Transformer windings are wound directly on this part, which then slips over the core's centre leg as the steel sheets are laced through it. The leg is 76 mm wide and 126.5 mm deep once pressed, but the loose stack is up to 3.4 mm deeper while it is laced. The yokes stand 130 mm apart. The first winding is flat enamelled aluminium wire, 5.6 mm wide and 2 mm thick, 118 mm long in all. The insulation to the core must pass 2.5 kV for a minute and be of class 180 (°C), as the windings are rated for a 115 K rise; it is soaked in epoxy. 2,000 are needed yearly.

Wire tension squeezes this part before any core supports it, so it must be a stiff tube and not just paper. I wrap glass-polyester of a class 180 grade on a rectangular mandrel and cure it under shrink tape, which also rounds the outer corners. A moulded tube would need a tool and gain nothing.

The bore is 77 × 130 mm. That gives 0.5 mm a side across the leg and 1.75 mm front and back, as room for the loose stack. The wall is 3 mm, and about 2.4 mm at the corners.

The outer corners have a radius of 6 mm, three times the wire's thickness. The wire's outer face then stretches by 2 / 14 = 14%; a sharper corner would strain the enamel more. The length is 127 mm, which clears each yoke by 1.5 mm and reaches 4.5 mm past the winding at both ends, for creepage.

CAD program (FreeCAD, mm):

```python
"""Coil tube."""

import FreeCAD as App
import Part
from FreeCAD import Vector

CENTRE_LEG = 76
WINDOW_L = 130
PACKET = 1.1
PACKETS = 115
STACK = PACKET * PACKETS
SECONDARY_WIRE = (5.6, 2)
COIL_L = WINDOW_L - 3
BORE_PLAY, BORE_R = 0.5, 1.5
STACK_PLAY = 1.75  # in the tube, front and back: room to lace a stack that is 2.7% loose
TUBE_R = 3 * SECONDARY_WIRE[1]  # the tube's outer corners: the radius on which the enamel is proved against heat shock
BUILD = {"tube": 3, "inner secondary": 10, "paper": 0.5, "outer secondary": 10, "barrier": 4, "primary": 20, "wrap": 0.5}


def under(layer):
    """Build of the coil inside that layer."""
    names = list(BUILD)
    return sum(BUILD[name] for name in names[: names.index(layer)])


def coil_corner(build):
    return TUBE_R + build - BUILD["tube"] if build else BORE_R


def coil_block(build, length):
    width = CENTRE_LEG + 2 * (BORE_PLAY + build)
    height = STACK + 2 * (STACK_PLAY + build)
    block = Part.makeBox(length, width, height, Vector(-length / 2, -width / 2, -height / 2))
    corners = [e for e in block.Edges if e.BoundBox.XLength > length / 2]
    return block.makeFillet(coil_corner(build), corners)


layer = "tube"
length = COIL_L

outside = coil_block(under(layer) + BUILD[layer], length)
bore = coil_block(under(layer), length)

result = outside.cut(bore)
Part.show(result)
```
